The engine of a remote-controlled mower stands higher than the cage rails beside it, and low branches would strike it. A guard is to cross over it from rail to rail. Heights are from the ground and lengths from the rear axle, forward. The rails are steel tubes of 30 mm diameter, with axes 496 mm apart; each falls rearward at 30° through a point 287 mm forward and 719 mm high. The engine's head reaches 670 mm high between 6 and 116 mm. The machine may not exceed 850 mm. Branches and hands load the guard with up to 1,000 N at its middle. Outdoors, 300 a year.

A single bent tube bridges the gap without joints over the engine. I take 25 × 2.5 mm tube in S235. With 1,000 N in the middle of 496 mm, treated as simply supported, it sees 1,000 × 496 / 4 / 906 = 137 MPa.

The crown's axis is 742 mm high and 44 mm forward, above the engine's head. That leaves 59 mm under the tube and puts its top at 755 mm, well under the limit.

The feet meet the rails 118 mm forward, where the rails are 621 mm high, so the legs lean back and stand nearly square to the rails. A square joint gives a short, even notch. Both ends are notched to 30.2 mm to sit on the rails for welding. The two bends have a 50 mm radius, twice the tube's diameter.

The model, in CadQuery:

```python
"""High hoop."""

from math import cos, radians, sin
import cadquery as cq

Y = cq.Vector(0, 1, 0)
TUBE_D, TUBE_WALL, RAIL_Y, COPE = 30, 2.5, 248, 30.2
KNEE = (740, 580)
TOP_SLOPE = 17
REAR_SLOPE = 30
TOP_RUN = 474
HOOP_D, HOOP_BEND, HIGH_HOOP, HIGH_HOOP_AT = 25, 50, (44, 742), 118


def way2(angle):
    """A direction in the side view, up from +x."""
    return cq.Vector(cos(radians(angle)), 0, sin(radians(angle)))


def at3(point, y=0):
    return cq.Vector(point[0], y, point[1])


BACK, REAR = way2(180 - TOP_SLOPE), way2(180 + REAR_SLOPE)
RAIL_KNEE = at3(KNEE)
RAIL_APEX = RAIL_KNEE + BACK * TOP_RUN
COPE_SHORT = 8

foot = RAIL_APEX + REAR * ((HIGH_HOOP_AT - RAIL_APEX.x) / REAR.x)
leg = at3(HIGH_HOOP) - foot
rise, up = leg.Length, leg.normalized()

# The hoop's own plane: x across the car, y up the legs
path = (
    cq.Workplane(cq.Plane(origin=foot, xDir=Y, normal=Y.cross(up)))
    .moveTo(-RAIL_Y, COPE_SHORT)
    .lineTo(-RAIL_Y, rise - HOOP_BEND)
    .tangentArcPoint((HOOP_BEND, HOOP_BEND))
    .lineTo(RAIL_Y - HOOP_BEND, rise)
    .tangentArcPoint((HOOP_BEND, -HOOP_BEND))
    .lineTo(RAIL_Y, COPE_SHORT)
    .wire()
)
tube = (
    cq.Workplane(cq.Plane(origin=foot - Y * RAIL_Y + up * COPE_SHORT, xDir=Y, normal=up))
    .circle(HOOP_D / 2)
    .circle(HOOP_D / 2 - TUBE_WALL)
    .sweep(path)
)

# Both ends are coped to the side rails
copes = (
    cq.Workplane(cq.Plane(origin=foot, xDir=Y, normal=REAR))
    .pushPoints([(-RAIL_Y, 0), (RAIL_Y, 0)])
    .circle(COPE / 2)
    .extrude(3 * TUBE_D, both=True)
)

result = tube.cut(copes)
```
